- People lean on the plastic torso of a patrol robot. This part stops the side walls from being pushed in at chest height.
- It is used at two places, one near the front and one near the back: 40 a year.
- Datum: the robot's centreline, at the underside of a 6 mm aluminium shelf.
- Shelf: M4 threads at 80 mm each side of the centreline, reached from below.
- Torso shell: a 3 mm wall whose inner face lies about 200 mm each side of the centreline. It curves inward by about 4 mm over the next 8 mm toward the shell's nearer end. The shell is lowered over the part from above and must not scrape on it.
- Load: 300 N inward at either end.
- Dry, inside the shell.

The wall needs a stop, not a fixing. A strip 394 mm long ends about 2 mm short of the shell on both sides, so the shell slides down past it and then has little room to give before it bears on metal.

Each end stands out 117 mm from its screw. As a strut free at its tip, a 16 × 6 mm strip of aluminium buckles at about 3,600 N, twelve times the shove. Nothing wider is needed.

The ends are full half rounds. The wall slants across the strip there, and a square corner would touch first and mark the plastic.

Two 4.5 mm holes take screws from below into the shelf's threads. The strip is symmetrical, so one piece serves front and back. It is laser cut from 5052 sheet and left bare, as it stays dry.

The part in build123d (millimetres):

```python
"""Shell steady. It lies along y, across the robot; z = 0 is its lower face, and its upper face, z = 6, lies against the shelf's underside."""

from functools import cache
from build123d import *

SIDES = (1, -1)
SHELF_T = 6
STEADY = (394, 16)
STEADY_SCREW_Y = 80
CLEAR = {3: 3.4, 4: 4.5, 5: 5.5, 6: 6.6, 8: 9, 10: 11}
X = Vector(1, 0, 0)
Z = Vector(0, 0, 1)
UP_FROM = (Align.CENTER, Align.CENTER, Align.MIN)


def at(point, way=Z, x_dir=None):
    """A place whose z points that way."""
    way = Vector(way).normalized()
    return Plane(Vector(point), x_dir=x_dir or (X if abs(way.X) < 1e-6 else Z.cross(way)), z_dir=way).location


def stadium(length, width, plane=Plane.XY, turn=0):
    with BuildSketch() as sketch:
        SlotOverall(length, width, rotation=turn)
    return plane * sketch.face()


def boss(points, d, height, way=Z, mode=Mode.ADD):
    """Round bosses that rise from the points."""
    with Locations(*[at(p, way) for p in points]):
        Cylinder(d / 2, height, align=UP_FROM, mode=mode)


def holes(points, d, depth, way=Z):
    """Holes that open at the points, toward way."""
    boss(points, d, depth, -Vector(way), Mode.SUBTRACT)


@cache
def make_shell_steady():
    with BuildPart() as strip:
        extrude(stadium(*STEADY, turn=90), SHELF_T)
        holes([(0, side * STEADY_SCREW_Y, SHELF_T) for side in SIDES], CLEAR[4], SHELF_T)
    return strip.part


result = make_shell_steady()
```
